A flat seal goes between the cast rear box of a robot's pedestal and the 4 mm steel connector plate that closes it. With y across from the middle and z up from the floor, the plate covers y = ±50 and z = 6 to 156, corner radius 5; the milled rim surrounds an as-cast opening of about y = ±40 and z = 16.5 to 147, and six M4 screws pass at y = ±44.5 and z = 24, 82 and 150.5. It must keep out dust and oil mist and survive the plate being taken off for service. Yearly need: 800.

Oil mist decides the material: nitrile rubber. With screws up to 89 mm apart the plate does not press evenly, so I use soft sheet 1 mm thick, meant to be squeezed to about 0.8.

The outline is cut 0.2 mm inside the plate's edge, but rubber keeps its volume: squeezed from 1 to 0.8 mm, the 10.8 mm band spreads to about 13.5 mm, half of the growth to each side. So a lip of about 1 mm shows round the closed plate. It lies on the rim and does the seal no harm. The window is 78 × 128 mm, slightly smaller than the cast opening. As cut, the inner edge overhangs the cast edge by about 1 mm at the sides and up to 2 mm at the top, but by 0.5 mm at most at the bottom, and toward the corners there the casting's draft leaves up to 0.4 mm of rim bare. The squeeze pushes this edge about 1.3 mm inward, which covers the rim again; only a cast edge that wanders by a further 0.9 mm or more leaves a sliver bare. That does not hurt the seal: the band is 10.8 mm wide all round, and nominally 8.8 mm or more of it lies on the rim.

The screw holes are Ø4.2, close to the M4 thread, so the screws hold the gasket in place while the plate is offered up. At least 3.2 mm of rubber remains beside each hole. A steel-rule die cuts outline, window and holes in one stroke, and such a die is cheap enough for 800 a year.

CAD program (CadQuery, mm):

```python
"""Rear gasket, lying flat on z = 0: x here is the brief's y, and y here is the brief's z, up from the floor."""

import cadquery as cq

GASKET = 1


def oblong(u0, u1, v0, v1, r, inset=0):
    return (
        cq.Workplane("XY")
        .center((u0 + u1) / 2, (v0 + v1) / 2)
        .rect(u1 - u0 - 2 * inset, v1 - v0 - 2 * inset)
        .extrude(GASKET)
        .edges("|Z")
        .fillet(r - inset)
    )


REAR_OUTLINE, REAR_WINDOW = (-50, 50, 6, 156, 5), (-40, 40, 16, 146, 6)
REAR_SCREWS = [(y, z) for y in (-44.5, 44.5) for z in (24, 82, 150.5)]


def gasket(outline, window, holes, screw):
    """A flat ring with an eye at each screw."""
    eyes = cq.Workplane("XY").pushPoints(holes).circle(screw / 2 + 0.1).extrude(GASKET)
    return outline.cut(window).cut(eyes)


result = gasket(oblong(*REAR_OUTLINE, inset=0.2), oblong(*REAR_WINDOW, inset=1), REAR_SCREWS, 4)
```
